- Top skin of a drone's hub. With a lower skin 34 mm beneath, it holds eight arms, at 22.5° and every 45° after.
- Each arm lifts up to 78 N at 767 from the centre.
- Arm roots bear on it at radii 186–193 and 234–243, 39 wide, with M3 screws at (189.5, +15) and (238.5, -15) along and across the arm.
- Leg screws, M4: x ±171 and ±194, y ±8. Leg blocks lie under it from x = ±166 to ±199.
- Six webs, 1.2 thick, at 185 from the centre, at 45°, 90°, 135° and opposite. Each has two 12 mm tabs, 50 apart.
- M3 standoffs: (±54, ±54), (±54, ±72), (±79, -82), (±79, +88).
- A 116 mm circuit board must lift out through the middle.
- The cover leaves a radius of 212 between arms and 255 along them.
- Outdoors, in rain. 40 a year.

An arm's lift reaches the hub as a bending moment, and two skins 34 apart turn it into push and pull in their own plane. So this can be flat 6061 sheet, 1.5 thick, laser cut and anodised.

Lobes 42 wide run out to 247 and cover the whole seat of each root. Between them the edge lies 203 from the centre.

The middle opening is 122, which passes the board with 3 to spare all round. Eight windows leave 22 mm spokes in line with the arms. At radius 134 the moment is 78 x 0.633 = 49 N·m, or 1.4 kN in each skin, and a spoke sees about 42 MPa.

The four diagonal windows start only 124 from the centre, because the standoff screws need the metal inside that. The others start at 76. Over the leg blocks the windows stop at 158 instead of 172, to leave the blocks their full seat. The web slots are 0.3 larger than the tabs.

CAD program (FreeCAD, mm):

```python
"""Upper plate."""

import math
import FreeCAD as App
import Part
from FreeCAD import Vector

ARMS = 8
ARM_ANGLES = [(k + 0.5) * 360 / ARMS for k in range(ARMS)]
CLEAR = {2: 2.4, 3: 3.4, 4: 4.5, 5: 5.5, 6: 6.6, 8: 8.4}
PLATE_T = 1.5
PLATE_APOTHEM, LOBE_END, LOBE_HALF, SPOKE_W = 203, 247, 21, 22
WEB_T = 1.2
WEB_APOTHEM = 185
WEB_TAB = 12
WEB_TAB_PITCH = 50
WEB_PLAY = 0.3
WEB_ANGLES = [k * 360 / ARMS for k in range(ARMS) if k % 4]  # over each leg a block stands in place of the web
BOARD_D = 116
DECK_HOLE_PITCH = 108
ROOT_COLLARS = [(186, 193), (234, 243)]
ROOT_SCREW_Y = 15
DOME_SCREW_PITCH = (108, 144)
HATCH_SCREW_PITCH = (158, 164)
HATCH_KEY = 6  # the rear screws stand so much further back: the hatch carries the compass, and fits one way only
BRACKET_SCREW_X = (171, 194)
BRACKET_SCREW_Y = 8


def polar(r, angle):
    return r * math.cos(math.radians(angle)), r * math.sin(math.radians(angle))


def corners(x_pitch, y_pitch):
    return [(sx * x_pitch / 2, sy * y_pitch / 2) for sx, sy in ((1, 1), (-1, 1), (-1, -1), (1, -1))]


def turned_by(point, angle):
    c, s = polar(1, angle)
    return point[0] * c - point[1] * s, point[0] * s + point[1] * c


ROOT_SCREWS = [(sum(ROOT_COLLARS[0]) / 2, ROOT_SCREW_Y), (sum(ROOT_COLLARS[1]) / 2, -ROOT_SCREW_Y)]  # from above; mirrored in y from below
DECK_SCREWS = corners(DECK_HOLE_PITCH, DECK_HOLE_PITCH)
DOME_SCREWS = corners(*DOME_SCREW_PITCH)
HATCH_SCREWS = [(x, y + HATCH_KEY * (y > 0)) for x, y in corners(*HATCH_SCREW_PITCH)]
BRACKET_SCREWS = [p for x in BRACKET_SCREW_X for p in corners(2 * x, 2 * BRACKET_SCREW_Y)]


def outline(points, radius):
    """A piece of plate with rounded corners."""
    vectors = [Vector(x, y, 0) for x, y in points]
    solid = Part.Face(Part.makePolygon(vectors + vectors[:1])).extrude(Vector(0, 0, PLATE_T))
    return solid.makeFillet(radius, [e for e in solid.Edges if e.BoundBox.ZLength > PLATE_T / 2])


def holes(points, diameter):
    return [Part.makeCylinder(diameter / 2, PLATE_T, Vector(x, y, 0)) for x, y in points]


def hub_outline(side):
    """What both hub plates share; side is 1 for the upper plate and -1 for the lower."""
    c, s = polar(1, ARM_ANGLES[0])
    neck = (PLATE_APOTHEM - LOBE_HALF * s) / c
    lobe = [(neck, -LOBE_HALF), (LOBE_END, -LOBE_HALF), (LOBE_END, LOBE_HALF), (neck, LOBE_HALF)]
    plate = outline([turned_by(p, a) for a in ARM_ANGLES for p in lobe], 4)
    cuts = holes([turned_by((x, side * y), a) for a in ARM_ANGLES for x, y in ROOT_SCREWS], CLEAR[3])
    cuts += holes(BRACKET_SCREWS, CLEAR[4])
    width, length = WEB_T + WEB_PLAY, WEB_TAB + WEB_PLAY
    for a in WEB_ANGLES:
        for y in (-WEB_TAB_PITCH / 2, WEB_TAB_PITCH / 2):
            slot = Part.makeBox(width, length, PLATE_T, Vector(WEB_APOTHEM - width / 2, y - length / 2, 0))
            slot.rotate(Vector(0, 0, 0), Vector(0, 0, 1), a)
            cuts.append(slot)
    return plate.cut(cuts)


def hub_window(inner, outer, angle):
    """The opening between two spokes."""
    c, s = polar(1, ARM_ANGLES[0])
    half = lambda x: (x * s - SPOKE_W / 2) / c
    return outline([turned_by(p, angle) for p in ((inner, -half(inner)), (outer, -half(outer)), (outer, half(outer)), (inner, half(inner)))], 6)


cuts = [Part.makeCylinder(BOARD_D / 2 + 3, PLATE_T)]  # the board lifts out here
for k in range(ARMS):
    cuts.append(hub_window(124 if k % 2 else 76, 172 if k % 4 else 158, k * 360 / ARMS))
cuts += holes(DECK_SCREWS + DOME_SCREWS + HATCH_SCREWS, CLEAR[3])
plate = hub_outline(1).cut(cuts)

result = plate
Part.show(result)
```
